The rover leans on a folding tail, and this is the link between its two hinges. Without it the body would spin instead of the wheels.

Datum: the root hinge's pin; distances run rearward, heights from the pins' common line.
- Root hinge leaf: 25 mm wide, underside at +1 mm, two 3.2 mm holes 15 mm apart at 6.5 mm.
- Knee hinge pin at 54 mm. Its leaf points back toward the root, at the same height, with two holes 15 mm apart at 47.5 mm.
- Both hinges' knuckles have a radius of 2.2 mm. The arm hangs under the leaves.
- With the motors stalled, the bending moment is 0.69 N m at the root pin and 0.33 N m at the knee pin, falling evenly between.
- The underside slides over kerbs and roots, so nothing may stick out of it behind the root's fixings.
- Folded, it rests on a plate's edge 42.5 mm from the root pin.

Outdoors, 0 to 50 °C. Five a year.

I mill the arm from 3 mm polycarbonate, which bends before it breaks when the tail hits something.

At the root screws the moment is about 0.65 N m. A plain 25 mm strip would keep 18.2 mm of width beside its holes there and see 24 MPa. So the first 21 mm are 42 mm wide, which halves it to 12 MPa. Behind that the arm narrows to the hinge's 25 mm, with 3 mm radii at the step. The knee screws leave 17 mm of width: 370 N mm over 25.5 mm³ is 15 MPa.

The root holes are 3.4 mm, for screws with nuts below, which is allowed there. At the knee, nuts would catch on every edge, so those holes are 4 mm and take heat-set inserts as long as the plate is thick. The underside stays flat.

Both ends stop 2.6 mm short of their pins, 0.4 mm clear of the knuckles.

The part in CadQuery (millimetres):

```python
"""Tail arm.

The origin lies under the root hinge's pin, in the arm's underside, 2 mm below the pins' line. The arm runs toward -y, and z points up.
"""

import cadquery as cq

M3_CLEAR = 3.4
INSERT_D = 4
PLATE_T = 3                         # polycarbonate sheet
CORNER_R = 4
HINGE_PITCH, HINGE_REACH = 15, 6.5
ARM_L, ARM_W, ARM_ROOT_W, ARM_ROOT_L = 54, 25, 42, 21
KNUCKLE_GAP = 2.6                   # from each pin to the arm's end, clear of the knuckle


def row(count, pitch):
    return [(k - (count - 1) / 2) * pitch for k in range(count)]


ARM_ROOT_SCREWS = [(x, -HINGE_REACH) for x in row(2, HINGE_PITCH)]
ARM_KNEE_SCREWS = [(x, HINGE_REACH - ARM_L) for x in row(2, HINGE_PITCH)]

root = (
    cq.Workplane("XY", origin=(0, -ARM_ROOT_L, 0))
    .box(ARM_ROOT_W, ARM_ROOT_L - KNUCKLE_GAP, PLATE_T, centered=(True, False, False))
    .edges("|Z").fillet(CORNER_R)
)
arm = (
    cq.Workplane("XY", origin=(0, KNUCKLE_GAP - ARM_L, 0))
    .box(ARM_W, ARM_L - 2 * KNUCKLE_GAP, PLATE_T, centered=(True, False, False))
    .union(root)
)
arm = (
    arm.edges("|Z")
    .edges(cq.selectors.BoxSelector(
        (-ARM_W / 2 - 0.1, -ARM_ROOT_L - 0.1, 0),
        (ARM_W / 2 + 0.1, -ARM_ROOT_L + 0.1, PLATE_T),
    ))
    .fillet(3)
    .edges("|Z and <Y").fillet(1)
)
arm = (
    arm.faces(">Z").workplane(origin=(0, 0, 0))
    .pushPoints(ARM_ROOT_SCREWS).hole(M3_CLEAR)
    .pushPoints(ARM_KNEE_SCREWS).hole(INSERT_D)
)

result = arm
```
